Where the front and rear covers of a reception robot meet over its crown, their edges must stay flush, though the nearest screws are 160 mm to either side and 110 mm lower. Both covers are 3 mm ABS and end 0.5 mm either side of the seam's plane; the crown is a shallow arch, the front cover is only about 20 mm deep there, and the rear cover is drawn off straight backward for service. This part lines the edges up from inside, carries no more than a hand's pressure on the seam, and is needed 120 times a year.

The middle tab stays with the front cover and guides the rear one. Its front half is bonded inside the front cover over a 13.5 mm lap, which fits in the 20 mm available. The rear half is a tongue that reaches 13.5 mm under the rear cover.

The tongue lies 0.5 mm below the rear cover's inner face. That is enough for paint and forming tolerance, and the rear edge can sink by only about 0.5 mm before the tongue bears. The rear cover slides over it with no catch to release.

The middle tab works one way only: by itself it would let the rear edge stand proud, or the front edge be pressed down below it. So there is a reversed tab 30 mm wide on each side, 5 mm clear of it, bonded inside the rear cover and reaching 13.5 mm under the front cover with the same 0.5 mm of play. These two draw off backward with the rear cover, and the three tabs together keep the step to about 0.5 mm either way.

The middle tab is 60 mm wide. All three tabs follow the arch on both halves, each half with its own cover's surface. Sintered PA12 takes that shape directly. The three are sintered as one piece, with a bridge 2 mm wide and 2 mm thick across each 5 mm gap. Both bridges must be cut out before bonding, or they would tie the rear cover to the front one. The middle tab's bonded half is about 3.4 mm thick and its tongue 2.5 mm; the reversed tabs have about 2.9 mm and 3 mm. In each tab the halves overlap by 2.5 mm in thickness at the seam and join as one piece.

CAD program (build123d, mm):

```python
"""Crown tab, with a reversed tab on each side."""

import math
from bisect import bisect
from functools import cache
from itertools import accumulate
from build123d import *

WALL = 3
BOND = 0.12  # glue line
DRAFT = math.tan(math.radians(3))
RUN_OUT = 16  # the surfaces run on behind the parting
FAR = 700
TORSO = [
    (410, 108, 286, 8, 50, 150, 2, 70, 2.5),
    (440, 111, 270, 8, 66, 205, 2, 80, 2.5),
    (458, 113, 260, 8, 80, 264, 2, 84, 2.5),
    (476, 117, 248, 7.5, 94, 277, 1.95, 89, 2.5),
    (512, 127, 211, 6.5, 110, 279, 1.9, 100, 2.5),
    (545, 145, 163, 5, 124, 279, 1.85, 113, 2.5),
    (575, 166, 131, 4.2, 137, 278, 1.85, 126, 2.5),
    (610, 185, 118, 3.7, 152, 277, 1.85, 139, 2.5),
    (650, 202, 114, 3.4, 169, 274, 1.9, 152, 2.5),
    (725, 224, 112, 3.2, 195, 269, 2.1, 173, 2.5),
    (805, 233, 108, 3, 216, 262, 2.75, 187, 2.5),
    (860, 231, 102, 3, 227, 257, 3.4, 192, 2.5),
    (905, 221, 93, 3, 233, 262, 3.8, 193, 2.5),
    (970, 194, 78, 3, 229, 274, 3.7, 188, 2.4),
    (1040, 158, 62, 3, 208, 258, 3.3, 171, 2.3),
    (1107, 120, 48, 3, 173, 212, 2.9, 141, 2.2),
    (1160, 80, 34, 3, 121, 144, 2.6, 98, 2.1),
    (1187, 45, 20, 3, 70, 82, 2.3, 57, 2),
    (1197, 22, 10, 3, 34, 39, 2.1, 28, 2),
    (1200, 7, 4, 3, 12, 13, 2, 10, 2),
]
COVE = 20  # the higher, the tighter the cove between breast and flank
STOP_FLAT = Plane((0, -123, 1122)).rotated((90 - 36, 0, 0))  # behind the crown, in reach from all sides
LAP = 14
LAP_PLAY = 0.5
TAB_L = 60
SIDE_TAB_X = 50  # leaves 5 between the tabs
SIDE_TAB_L = 30
BRIDGE = 2  # width and thickness
SHOULDER_TAB_Z = 940
BEHIND = Rot(0, 0, 180)
FLAT_BLEND = 30


def even(rows, count, by=(0, 1, 2)):
    """Rows at even steps of the sizes named in by, on smooth curves through the given rows."""
    steps = [math.hypot(*(b[k] - a[k] for k in by)) for a, b in zip(rows, rows[1:])]
    rates = [[(v - u) / h for u, v in zip(a, b)] for a, b, h in zip(rows, rows[1:], steps)]
    slopes = [rates[0], *([math.copysign(min(abs(p * k + q * h) / (h + k), 3 * abs(p), 3 * abs(q)), p) * (p * q > 0) for p, q in zip(a, b)] for a, b, h, k in zip(rates, rates[1:], steps, steps[1:])), rates[-1]]
    marks, out = [0, *accumulate(steps)], []
    for i in range(count):
        run = marks[-1] * i / (count - 1)
        k = min(bisect(marks, run), len(steps)) - 1
        t, h = (run - marks[k]) / steps[k], steps[k]
        out.append([(1 + 2 * t) * (1 - t) ** 2 * a + t * (1 - t) ** 2 * h * p + t * t * (3 - 2 * t) * b + t * t * (t - 1) * h * q for a, b, p, q in zip(rows[k], rows[k + 1], slopes[k], slopes[k + 1])])
    return out


def quarter(lobes, count, drop=0):
    """A quarter section (across, y) from the front round to behind the parting, with its draft. Lobes (half width, reach, fullness) flow into each other."""
    fine = []
    for k in range(121):
        sin, cos = math.sin(math.pi * k / 240), abs(math.cos(math.pi * k / 240))
        radius = sum(((sin / half) ** n + (cos / reach) ** n) ** (-COVE / n) for half, reach, n in lobes) ** (1 / COVE)
        fine.append((radius * sin, -radius * cos))
    half = fine[-1][0]
    fine = [(u * (1 + DRAFT * y / half), y) for u, y in fine] + [(half + DRAFT * RUN_OUT, RUN_OUT)]
    return even([(-drop, fine[0][1])] * bool(drop) + fine, count, (0, 1))


def arches(rows, count):
    """Level sections, one for each row (z, lobes). Toward the crown they dip at the front, for draft."""
    sections = [quarter(lobes, count) for _, lobes in rows]
    widest = max(range(len(rows)), key=lambda k: sections[k][-1][0])
    dips = [DRAFT * max(1 - s[-1][0] / sections[widest][-1][0], 0) ** 2 * (k > widest) for k, s in enumerate(sections)]
    return [[(u, y, z + dip * y) for u, y in [(-u, y) for u, y in s[:0:-1]] + s] for (z, _), s, dip in zip(rows, sections, dips)]


def faired(rows, passes):
    """Each row drawn toward its neighbours, which takes ripples out of a surface."""
    for _ in range(passes):
        rows = [rows[0], *([(a + 2 * b + c) / 4 for a, b, c in zip(*three)] for three in zip(rows, rows[1:], rows[2:])), rows[-1]]
    return rows


def inward(grid, wall, ring=False):
    """The sections moved square to the surface by wall; the first and the last stay flat."""
    out, last = [], len(grid[0]) - 1
    for i, row in enumerate(grid):
        before, after, points = grid[max(i - 1, 0)], grid[min(i + 1, len(grid) - 1)], []
        for j, point in enumerate(row):
            ahead, behind = (row[(j + 1) % len(row)], row[j - 1]) if ring else (row[min(j + 1, last)], row[max(j - 1, 0)])
            (a, b, c), (d, e, f) = [p - q for p, q in zip(ahead, behind)], [p - q for p, q in zip(after[j], before[j])]
            normal = (b * f - c * e, c * d - a * f, a * e - b * d)
            points.append(Vector([p - wall * n / math.hypot(*normal) for p, n in zip(point, normal)]))
        if i in (0, len(grid) - 1):
            square = (Vector(row[last // 3]) - Vector(row[0])).cross(Vector(row[2 * last // 3]) - Vector(row[0])).normalized()
            points = [p - square * (p - points[last // 2]).dot(square) for p in points]
        out.append(points)
    return out


def body(grid, wall):
    """The solid behind a surface that faces -y, or the room that lies wall inside it."""
    wires = []
    for row, points in zip(grid, inward(grid, wall)):
        corners = []
        for k, near in ((-1, -2), (0, 1)):
            if row[k][1] > RUN_OUT - 0.01:
                points[k] += (points[k] - points[near]) * ((RUN_OUT - points[k].Y) / (points[k].Y - points[near].Y))
            else:
                corners.append(Vector(points[k].X, RUN_OUT, points[k].Z))
        back = Wire.make_polygon([points[-1], *corners, points[0]], close=False)
        wires.append(Wire([Edge.make_spline(points, parameters=list(range(len(points)))), *back.edges()]))
    return Solid.make_loft(wires)


def flattened(whole, outside, wall):
    """A body with a blended flat, whose outer face lies in a plane."""
    flat = outside.offset(-wall)
    whole = whole.split(flat, Keep.BOTTOM)
    return whole.fillet(FLAT_BLEND - wall, whole.faces().filter_by(flat)[0].edges())


@cache
def torso_rows(count):
    return even(faired(even(TORSO, 100, (0, 4, 5)), 3), count, (0, 4, 5))


@cache
def chest_body(wall):
    sections = [faired(section, 1) for section in arches([(r[0], [r[1:4], r[4:7]]) for r in torso_rows(100)], 44)]
    return body(list(zip(*(faired(line, 1) for line in zip(*sections)))), wall)


@cache
def back_body(wall):
    whole = body(arches([(r[0], [((r[1] ** COVE + r[4] ** COVE) ** (1 / COVE), *r[7:])]) for r in torso_rows(48)[3:]], 14), wall)
    return flattened(whole, STOP_FLAT, wall)


def slab(x, y, z):
    """A block between the limits given on each axis."""
    return Solid.make_box(x[1] - x[0], y[1] - y[0], z[1] - z[0], Plane((x[0], y[0], z[0])))


def about(middle, length):
    return middle - length / 2, middle + length / 2


@cache
def seam_tab(x, z):
    """Bonded inside the chest."""
    with BuildPart() as tab:
        add((slab(x, (-LAP, 0), z) & chest_body(WALL + BOND)) - chest_body(2 * WALL + LAP_PLAY))
        add((slab(x, (0, LAP), z) & BEHIND * back_body(WALL + LAP_PLAY)) - BEHIND * back_body(2 * WALL))
    return tab.part


def reversed_tab(x, z):
    """Bonded inside the back; its tongue reaches under the chest."""
    with BuildPart() as tab:
        add((slab(x, (0, LAP), z) & BEHIND * back_body(WALL + BOND)) - BEHIND * back_body(2 * WALL))
        add((slab(x, (-LAP, 0), z) & chest_body(WALL + LAP_PLAY)) - chest_body(2 * WALL + LAP_PLAY))
    return tab.part


def bridge(x, z):
    """Holds the tabs together as sintered; cut out between them before bonding."""
    return (slab(x, about(-BRIDGE, BRIDGE), z) & chest_body(WALL + 1)) - chest_body(WALL + 1 + BRIDGE)


CROWN = (SHOULDER_TAB_Z, 2 * FAR)
pieces = [bridge(about(0, 2 * SIDE_TAB_X), CROWN), seam_tab(about(0, TAB_L), CROWN), *(reversed_tab(about(x, SIDE_TAB_L), CROWN) for x in (-SIDE_TAB_X, SIDE_TAB_X))]
with BuildPart() as tabs:
    for piece in pieces:
        add(piece)

result = tabs.part
```
